In a fan motor's stator, 62 turns of 1.0 mm enamelled wire are needle-wound onto each of twelve teeth, and this part keeps them off the steel core at up to 565 V and 150 °C and holds their end turns, which stand 9 mm high. The core is 65 mm long and 116 mm across, with 8 mm teeth; measured from the axis along the teeth, its slots run from 32 to 55 mm, and the needle enters through mouths 3.5 mm wide, which insulating wedges 11 mm wide shut from inside after winding. A fixed tube 61 mm in diameter passes the core's rear end, fixed metal begins 15 mm behind that end, a turning part 17 mm in front of the other, and magnets turn at 58.8 mm radius; 3,000 motors are built a year.

The brief asks for unbroken insulation in slots that a needle must still reach. PA6-GF30 V0 is moulded over the core, so there is no seam in the slot where wire could touch steel, as there would be between two pushed-in halves.

The lining is 0.8 mm thick at the slot's ends and 1.1 mm half way down, because the mould's blades enter from both ends with 0.52° of draft. It leaves about 270 mm² a slot for 2 × 62 × 0.785 = 97 mm² of copper.

Cheeks of 1.5 mm cover the core's ends under the coils. On them stand walls 9 mm high and 1.5 mm thick at the root, which keep the end turns off the tube and the magnets. The outer walls and the lining are open at every slot mouth, 3.5 mm wide at mid-length and 4.3 mm at the tips, so the needle has a clear path. The steel's edges are bare there, and it is the wedges that keep the wire off them. The total length of 86 mm leaves 4.5 mm to the fixed metal and 6.5 mm to the turning part.

The part in FreeCAD (millimetres):

```python
"""Slot insulator."""

import math

import FreeCAD as App
import Part
from FreeCAD import Vector

CORE_L = 65
SLOTS, TOOTH, SLOT_IN, SLOT_OUT, SLOT_MOUTH = 12, 8, 32, 55, 3.5
LINER = 1.1
CHEEK = 1.5
END_TURNS = 9
AXIS = Vector(0, 0, 1)


def turned(point, angle):
    return App.Rotation(AXIS, angle).multVec(point)


def around(shape):
    return [shape.rotated(Vector(0, 0, 0), AXIS, i * 360 / SLOTS) for i in range(SLOTS)]


def twelve_sides(distance, z):
    """Outline with its flats at a distance along the teeth."""
    corner = Vector(distance / math.cos(math.pi / SLOTS), 0, z)
    return Part.makePolygon([turned(corner, (2 * i + 1) * 180 / SLOTS) for i in range(SLOTS + 1)])


def slot_band(inner, outer, z, height, taper):
    """The twelve-sided ring between two distances along the teeth."""
    lean = height * math.tan(math.radians(taper))
    outside = Part.makeLoft([twelve_sides(outer, z), twelve_sides(outer - lean, z + height)], True, True)
    inside = Part.makeLoft([twelve_sides(inner, z), twelve_sides(inner + lean, z + height)], True, True)
    return outside.cut(inside)


def slot(inset, z):
    """Outline of the slot next to the tooth on +x."""
    inner, outer, side = SLOT_IN + inset, SLOT_OUT - inset, TOOTH / 2 + inset
    pitch = 360 / SLOTS
    to_corner = 1 / math.cos(math.pi / SLOTS)
    points = [
        Vector(inner, side, z),
        Vector(outer, side, z),
        turned(Vector(outer * to_corner, 0, z), pitch / 2),
        turned(Vector(outer, -side, z), pitch),
        turned(Vector(inner, -side, z), pitch),
        turned(Vector(inner * to_corner, 0, z), pitch / 2),
    ]
    return Part.makePolygon(points + points[:1])


def slot_mouth(grow, z):
    x, y = 5 + grow, SLOT_MOUTH / 2 + grow
    points = [
        Vector(SLOT_OUT - x, -y, z),
        Vector(SLOT_OUT + x, -y, z),
        Vector(SLOT_OUT + x, y, z),
        Vector(SLOT_OUT - x, y, z),
    ]
    points = [turned(p, 180 / SLOTS) for p in points]
    return Part.makePolygon(points + points[:1])


deep, top = CORE_L / 2 + CHEEK, CORE_L + CHEEK
middle = CORE_L / 2
draft = math.tan(math.radians(0.52))

cheek = Part.Face(twelve_sides(SLOT_OUT + 1, CORE_L)).extrude(Vector(0, 0, CHEEK))
cheek = cheek.cut(Part.Face(twelve_sides(SLOT_IN - 1, CORE_L)).extrude(Vector(0, 0, CHEEK)))
liners = around(Part.Face(slot(0, middle)).extrude(Vector(0, 0, deep)))
end_walls = slot_band(SLOT_IN - 0.7, SLOT_OUT + 0.7, top, END_TURNS, 1)
shell = cheek.multiFuse(liners + [end_walls]).removeSplitter()

shell = shell.cut(slot_band(SLOT_IN + LINER - 0.3, SLOT_OUT - LINER + 0.3, top, END_TURNS, -1))

room = Part.makeLoft([slot(LINER - 0.3 + deep * draft, middle), slot(LINER - 0.3, top)], True, True)
shell = shell.cut(around(room))

rise = deep + END_TURNS
mouth = Part.makeLoft([slot_mouth(0, middle), slot_mouth(rise * draft, middle + rise)], True, True)
shell = shell.cut(around(mouth)).removeSplitter()

result = shell.fuse(shell.mirror(Vector(0, 0, middle), AXIS)).removeSplitter()
Part.show(result)
```
